- Turns a robot's hollow tool flange; the torch cable passes through and needs a 40 mm way.
- Datum: wrist centre, forward positive.
- A pinion of 17 teeth, module 0.8, from 46 to 58 mm, lies 40.8 mm off the axis.
- Crossed roller bearing 60 x 76 x 8, from 59 to 67 mm. This part carries the rear half of its inner ring; the tool flange enters the front half, from 63.2 mm.
- Six M4 x 35 screws on a 51 mm circle come through the flange, with 30 mm between their heads and 63 mm. They must clamp the ring.
- A lip seal 45 x 52 x 4 sits from 41 to 45 mm, its lip at about 44.
- Housing: 72 mm across, from 45 to 59 mm.
- Peak 22 N m, 117 rpm. 500 a year.

Gear, bearing seat and seal track sit in one piece, because the wrist has no length for joints between them. The centre distance gives 2 x 40.8 / 0.8 - 17 = 85 teeth, with a tip circle of 69.6 mm that clears the housing by 1.2 mm. The face is 10 mm wide, from 47 to 57 mm. At 22 N m the tooth force is 22 / 0.034 = 650 N, which asks for case-hardened 16MnCr5 and ground flanks.

In front, a 64 mm shoulder at 59 mm backs the bearing's inner ring. The 60.005 mm seat ends at 63 mm, so 0.2 mm stays open to the flange and the screws squeeze the ring, not the two parts. Their threads enter by 5 mm.

At the rear, a 45 mm neck is the seal's ground track. It tapers to 42.5 mm at its end, to lead it through the lip. The 40 mm bore leaves 2.5 mm of wall under the seal's lip.

The model, in build123d:

```python
"""J6 ring gear."""

import math
from dataclasses import dataclass, replace
from build123d import *

FLANGE_X = 100
LEAD = 0.5  # lead-in chamfer
PITCHES = {3: 0.5, 4: 0.7, 5: 0.8, 6: 1, 8: 1.25, 10: 1.5, 12: 1.75}
COUNTERBORE = {3: 6.5, 4: 8, 5: 10, 6: 11, 8: 15, 10: 18, 12: 20}
WASHERS = {4: (4.3, 9, 0, 0.8), 10: (10.5, 20, 0, 2)}  # ISO 7089
J6_BACKLASH = 0.006
POINT = 140  # of carbide drills


def top(z, x=0, y=0):
    return Plane((x, y, z), (1, 0, 0), (0, 0, 1))


def polar(radius, angle, centre=(0, 0)):
    return centre[0] + radius * math.cos(math.radians(angle)), centre[1] + radius * math.sin(math.radians(angle))


def circle_of(count, diameter, first=0):
    return [polar(diameter / 2, first + 360 * k / count) for k in range(count)]


@dataclass
class Bolts:
    """Screws of one joint. The face is the joint; the heads, or their washers, bear at grip above it, sunk so deep into their piece."""

    face: Plane
    spots: list
    size: int
    length: float
    grip: float
    sunk: float = 0
    through: float = 0  # the depth of a tapping hole that runs on into a chamber
    washer: bool = False
    fine: float = 0  # the pitch, if it is not the coarse one

    @property
    def pitch(self):
        return self.fine or PITCHES[self.size]

    @property
    def rise(self):
        return self.grip + (WASHERS[self.size][3] if self.washer else 0)

    @property
    def counterbore(self):
        return WASHERS[self.size][1] + 1 if self.washer else COUNTERBORE[self.size]

    @property
    def thread(self):
        return self.length - self.rise + 2 * self.pitch

    @property
    def drilled(self):
        return self.through or self.thread + 2 * self.pitch

    @property
    def heads(self):
        return [self.face.location * Pos(u, v, self.rise) for u, v in self.spots]

    def at(self, place):
        return replace(self, face=Plane(place * self.face.location))

    def threads(self):
        ends = [[list(self.face.from_local_coords((u, v, w))) for w in (0, -self.thread)] for u, v in self.spots]
        return [{"male": False, "d": self.size, "pitch": self.pitch, "from": a, "to": b} for a, b in ends]


def turned(profile, on=Plane.XY):
    """A profile of (diameter, height) pairs, revolved about the normal of a plane. A third number rounds that corner."""
    with BuildPart() as body:
        with BuildSketch(Plane(on.origin, on.x_dir, -on.y_dir)) as half:
            Polygon(*[(d / 2, h) for d, h, *_ in profile], align=None)
            for d, h, radius in [corner for corner in profile if len(corner) == 3]:
                fillet(half.vertices().sort_by_distance((d / 2, h))[0], radius)
        revolve(axis=Axis(on.origin, on.z_dir))
    return body.part


def chamfered(profile, size=LEAD):
    """The same profile, which runs anticlockwise, with its square outside corners broken."""
    out = []
    for before, here, after in zip(profile[-1:] + profile, profile, profile[1:] + profile[:1]):
        p, a, b = (Vector(d / 2, h) for d, h in (here, before, after))
        if here[0] and abs((p - a).dot(b - p)) < 1e-6 and (p - a).cross(b - p).Z > 0 and min((p - a).length, (b - p).length) > 1.9 * size:
            out += [(round(2 * q.X, 3), round(q.Y, 3)) for q in (p + (a - p).normalized() * size, p + (b - p).normalized() * size)]
        else:
            out.append(here)
    return out


def ring(bore, outside, low, high, on=Plane.XY):
    return turned([(bore, low), (outside, low), (outside, high), (bore, high)], on)


def sink(face, spots, profile):
    cutter = turned(profile)
    add([face.location * Pos(u, v) * cutter for u, v in spots], mode=Mode.SUBTRACT)


def tap(*joints):
    for b in joints:
        core = b.size - b.pitch
        point = core / 2 / math.tan(math.radians(POINT / 2))
        sink(b.face, b.spots, [(0, -b.drilled - point), (core, -b.drilled), (core, -b.thread), (b.size, -b.thread), (b.size, 0.5), (0, 0.5)])


def prism(plane, shape, length):
    return Solid.extrude(plane * shape, plane.z_dir * length)


def gear_outline(module, teeth, backlash, turn=0):
    """Involute teeth of 20 degrees, the first one centred at the angle turn."""
    pitch = module * teeth / 2
    base, root, tip = pitch * math.cos(math.radians(20)), pitch - 1.25 * module, pitch + module
    radii = [max(base, root), (max(base, root) + tip) / 2, tip]
    edges = []
    for k in range(teeth):
        middle, following = turn + 360 * k / teeth, turn + 360 * (k + 1) / teeth
        up, down = ([polar(r, middle + way * half_tooth(module, teeth, backlash, r)) for r in radii] for way in (-1, 1))
        foot = half_tooth(module, teeth, backlash, radii[0])
        edges += [Edge.make_three_point_arc(*up), Edge.make_line(up[2], down[2]), Edge.make_three_point_arc(*down[::-1])]
        edges.append(Edge.make_line(polar(root, middle + foot), polar(root, following - foot)))
        if base > root:
            edges += [Edge.make_line(polar(root, middle - foot), up[0]), Edge.make_line(down[0], polar(root, middle + foot))]
    face = Face(Wire(edges))
    return face if face.normal_at().Z > 0 else -face


def half_tooth(module, teeth, backlash, radius):
    """Half the angle that a tooth takes up at this radius."""
    involute = lambda a: math.tan(a) - a
    pressure = math.acos(min(1, module * teeth / 2 * math.cos(math.radians(20)) / radius))
    return math.degrees((math.pi / 2 - backlash) / teeth + involute(math.radians(20)) - involute(pressure))


def cut_teeth(module, teeth, backlash, low, high):
    """The teeth are drawn at their finished size; they are hobbed with stock on their flanks, which a gear shop grinds off after hardening"""
    add(ring(0, module * (teeth + 4), low, high) - prism(top(low), gear_outline(module, teeth, backlash), high - low), mode=Mode.SUBTRACT)


HOSE_WAY = 40
J6_MODULE = 0.8
J6_WHEEL_TEETH = 85
J6_GEAR_X = 47
J6_GEAR_WIDTH = 10
J6_BEARING, J6_BEARING_X = (60, 76, 8), 59  # crossed roller
REAR_SEAL = (45, 52, 4)
J6_WHEEL_TIP = J6_MODULE * (J6_WHEEL_TEETH + 2)
RING_FACE, J6_SEAT = J6_BEARING_X + 4, J6_BEARING[0] + 0.005
RING_GEAR_PROFILE = chamfered([(HOSE_WAY, J6_GEAR_X - 8), (REAR_SEAL[0] - 2.5, J6_GEAR_X - 8), (REAR_SEAL[0], J6_GEAR_X - 5), (REAR_SEAL[0], J6_GEAR_X), (J6_WHEEL_TIP, J6_GEAR_X), (J6_WHEEL_TIP, J6_GEAR_X + J6_GEAR_WIDTH),
                               (64, J6_GEAR_X + J6_GEAR_WIDTH), (64, J6_BEARING_X), (J6_SEAT, J6_BEARING_X), (J6_SEAT, RING_FACE), (HOSE_WAY, RING_FACE)], 0.4)
FLANGE_BOLTS = Bolts(top(RING_FACE), circle_of(6, 51, 30), 4, 35, 30, FLANGE_X - RING_FACE - 30)

with BuildPart() as gear:
    add(turned(RING_GEAR_PROFILE))
    tap(FLANGE_BOLTS)
    cut_teeth(J6_MODULE, J6_WHEEL_TEETH, J6_BACKLASH, J6_GEAR_X, J6_GEAR_X + J6_GEAR_WIDTH)

result = gear.part
```
